- Hand lever of a sack lifter, worked with the fingers while the hands hold a fixed handle around it.
- Datum: the pivot axis, and the middle between two hubs. The hubs are 16 mm in diameter and reach from 29.5 to 62.5 mm out on each side.
- The handle's inner faces are 85 mm out on each side. Its bow is a 25 mm tube, 193 mm in front of the pivot and 64 mm above it.
- At rest the lever slopes up by 20 degrees. It swings 3 degrees up and 25 down.
- Fingers need about 25 mm between lever and handle.
- A small valve tab joins it on the left, 60 mm from the pivot.
- Load: 200 N downward at the front, stopped at both hubs.
- Bare hands, wet wiping.
- 100 a year.

A U of round rod gives the same feel wherever the fingers take it, and has no edges. Stainless 304 needs no coating that hands would wear off.

Each leg takes half the load. At the hub that is 100 N × 152 mm = 15 N m, and a 12 mm rod sees 90 MPa.

The legs lie 54 mm either side of the middle. Their outer faces are then at 60 mm, 25 mm inside the handle, and they still land fully on the hubs. The front is 160 mm from the pivot, which at the rest slope leaves 25 mm to the handle's bow as well. The corners are bent to 25 mm, about twice the rod's diameter, so the legs are straight where the tab sits.

A ball mill copes both ends to the hubs' 16 mm round, so that the weld can run all the way round each leg.

The part in FreeCAD (millimetres):

```python
"""Lever. Both ends are coped to the hubs, so that the weld runs all round."""

import math

import FreeCAD as App
import Part
from FreeCAD import Vector

HEAD_W = 170
GRIP_D = 25
GRIP_X = (HEAD_W + GRIP_D) / 2
LEVER_HUB_D = 16
LEVER_COPE = 2.5
LEVER_D = 12
LEVER_R = 25
LEVER_L = 160
FINGER_GAP = 25
LEVER_X = GRIP_X - (GRIP_D + LEVER_D) / 2 - FINGER_GAP


def u_bend(half, back, front, radius, d):
    x = half - radius
    y = front + radius
    k = radius * math.sqrt(0.5)
    path = Part.Wire([
        Part.LineSegment(Vector(-half, back, 0), Vector(-half, y, 0)).toShape(),
        Part.Arc(Vector(-half, y, 0), Vector(-x - k, y - k, 0), Vector(-x, front, 0)).toShape(),
        Part.LineSegment(Vector(-x, front, 0), Vector(x, front, 0)).toShape(),
        Part.Arc(Vector(x, front, 0), Vector(x + k, y - k, 0), Vector(half, y, 0)).toShape(),
        Part.LineSegment(Vector(half, y, 0), Vector(half, back, 0)).toShape(),
    ])
    profile = Part.Wire([Part.makeCircle(d / 2, Vector(-half, back, 0), Vector(0, -1, 0))])
    return path.makePipeShell([profile], True, False)


part = u_bend(LEVER_X, LEVER_COPE - LEVER_HUB_D / 2, -LEVER_L, LEVER_R, LEVER_D)
hub = Part.makeCylinder(LEVER_HUB_D / 2, 4 * LEVER_X, Vector(-2 * LEVER_X, 0, 0), Vector(1, 0, 0))

result = part.cut(hub)
Part.show(result)
```
